- Job: carry the torque of a robot joint's gear through the output bearing to a torque sensor. 184 N m peak, with 220 N m of tilt on the bearing.
- Datum: the lower face of the bearing's inner ring; up is positive.
- Bearing: inner ring of 50 mm bore, 13 mm wide. A shim of about 0.2 mm lies on top of it, and the ring must end up nipped by 0.03 mm.
- Below: a spacer whose face is at 0, then the gear's cup, bore 22 mm, from −3.5 to −7.5 mm. The cup must run true to the bearing. A nut of 22.03 mm bore starts at −7.5 mm.
- Above: the sensor's face at 21.5 mm, with a register of 60.03 mm that reaches down to 20 mm.
- Friction shims of 0.1 mm (friction 0.5) lie against spacer and sensor.
- Eight M4 screws on a 30 mm circle pass through the whole stack, with one 3 mm dowel midway between two of them.
- A seal for 60 mm runs at 14.5 to 18.5 mm.
- A cable tube, 20 mm outside and 17 mm inside, hangs from the hub.
- 120 a year.

Cup and bearing must share one axis, so both seats belong on one piece. I turn it from C45 bar, then grind the cup's pilot (21.99 mm) and the bearing's seat (50.01 mm) in one chucking. Each of the two has a turned groove next to its shoulder, 1.5 mm wide and 0.2 mm deep, where the wheel can run out. Without it the wheel would leave a corner there. Even one of 0.2 mm radius would lift the bearing's shim, which clears the seat by only 0.1 mm a side, by about 0.03 mm, as much as the whole nip. The grooves' own corners have a radius of 0.2 mm at most, so that they end within the ground diameters. The pilot's groove stays 2.1 mm above the cup, and leaves 0.78 mm of wall round the tube, which carries none of the torque.

The torque passes by friction. For that, each of the eight screws must clamp with 184 / (0.015 x 0.5 x 8) = 3.1 kN. The holes are therefore plain, 4.5 mm wide; only the dowel's hole is reamed. The tilt comes from the sensor through the same screws, and asks for more: 4 x 220 / (8 x 0.030) = 3.7 kN each, so that the sensor's face stays shut. The two don't add up, since the tilt presses one side as much as it relieves the other. An M4 of class 12.9 gives about 7 kN, and the screws must be of that class.

The shoulder over the bearing stands at 13.17 mm. Ring and shim need 13.20 mm, which gives the nip of 0.03. Above it, a land of 60 mm serves twice: the seal runs on it, and its top centres the sensor.

The pilot reaches down to −10.5 mm, through the cup and 3 mm into the nut. The tube is bonded into a bore of 20.04 mm and stops at a step, beyond which the hub's own bore is 17 mm. The cables thus meet no edge.

CAD program (FreeCAD, mm):

```python
"""Output hub 25. Z points up, toward the sensor; the brief's datum, the lower face of the bearing's inner ring, lies at z = 5."""

import FreeCAD as App
import Part
from FreeCAD import Vector
from math import cos, dist, radians, sin

CUP_BOSS = 4
CUP_NUT = 6
CUP_DOWEL = 3
SHIM = 0.1
FITTED_SHIM = 0.2
PILOT_FIT = 0.01
BEARING_FIT = 0.01
GLUE = 0.04
GROOVE, GROOVE_DEPTH = 1.5, 0.2  # where the grinding wheel runs out at a shoulder; the corners' radius is 0.2 at most


class Joint:
    """One size of joint: its units, and the heights at which they stack."""

    def __init__(self, screws, screw, boss_pcd, bore, width, roller_top, tube, tube_bore, nip):
        self.screws, self.screw, self.boss_pcd = screws, screw, boss_pcd
        self.bore, self.roller_top = bore, roller_top
        self.tube, self.tube_bore, self.pilot, self.nip = tube, tube_bore, tube + 2, nip
        self.roller_foot = roller_top - width
        self.web = roller_top + 7
        self.land_r = bore / 2 + 5
        self.cup = self.roller_foot - 3.5
        self.pilot_end = self.cup - CUP_BOSS - CUP_NUT / 2


SIZE_25 = Joint(screws=8, screw=4, boss_pcd=30, bore=50, width=13, roller_top=18, tube=20, tube_bore=17, nip=0.03)
CLEAR = {2: 2.4, 3: 3.4, 4: 4.5, 5: 5.5, 6: 6.6, 8: 9}


def corners(profile):
    """A turned section's corners (r, z), with a chamfer wherever a third number gives one."""
    points = []
    for before, (r, z, *edge), after in zip(profile[-1:] + profile, profile, profile[1:] + profile[:1]):
        ends = [(other, edge[0] / dist((r, z), other[:2])) for other in (before, after)] if edge else [(before, 0)]
        points += [(r + (other[0] - r) * share, z + (other[1] - z) * share) for other, share in ends]
    return points


def turned(profile):
    """Revolves a section about the Z axis."""
    points = [Vector(r, 0, z) for r, z in corners(profile)]
    section = Part.Face(Part.makePolygon(points + points[:1]))
    return section.revolve(Vector(0, 0, 0), Vector(0, 0, 1), 360)


def circle(r, count, z=0, start=0):
    angles = [radians(start + 360 * k / count) for k in range(count)]
    return [Vector(r * cos(a), r * sin(a), z) for a in angles]


def drill(places, d, depth):
    return [Part.makeCylinder(d / 2, depth + 0.2, place - Vector(0, 0, depth)) for place in places]


def cup_dowel(j, z):
    return circle(j.boss_pcd / 2, 1, z, 180 / j.screws)


def cup_holes(j, z, depth):
    """For the cup's screws, and for the dowel that lines up nut, cup, spacer, shims and sensor with the hub."""
    return drill(circle(j.boss_pcd / 2, j.screws, z), CLEAR[j.screw], depth) + drill(cup_dowel(j, z), CUP_DOWEL, depth)


def output_hub_profile(j, stock=0):
    """Its pilot centres the cup. stock: what is left on pilot and bearing seat, which are ground in one chucking."""
    r, pilot, tube = (j.bore + BEARING_FIT) / 2 + stock, (j.pilot - PILOT_FIT) / 2 + stock, (j.tube + GLUE) / 2
    low, shoulder, top = j.roller_foot + SHIM, j.roller_top - j.nip + FITTED_SHIM, j.web + 1.5 - SHIM
    deep = stock + GROOVE_DEPTH  # the grooves are turned to their final depth before grinding
    return [(tube, j.pilot_end, 0.2), (pilot, j.pilot_end, 0.3), (pilot, low - GROOVE), (pilot - deep, low - GROOVE), (pilot - deep, low), (r, low, 0.5),
            (r, shoulder - GROOVE), (r - deep, shoulder - GROOVE), (r - deep, shoulder), (j.land_r, shoulder, 0.3), (j.land_r, top, 0.6),
            (j.tube_bore / 2, top, 0.5), (j.tube_bore / 2, j.roller_top), (tube, j.roller_top)]


def output_hub_holes(j):
    return cup_holes(j, j.web + 1.5 - SHIM, j.web + 1.5 - j.roller_foot)


j = SIZE_25
profile = output_hub_profile(j)
holes = output_hub_holes(j)

result = turned(profile).cut(holes)
Part.show(result)
```
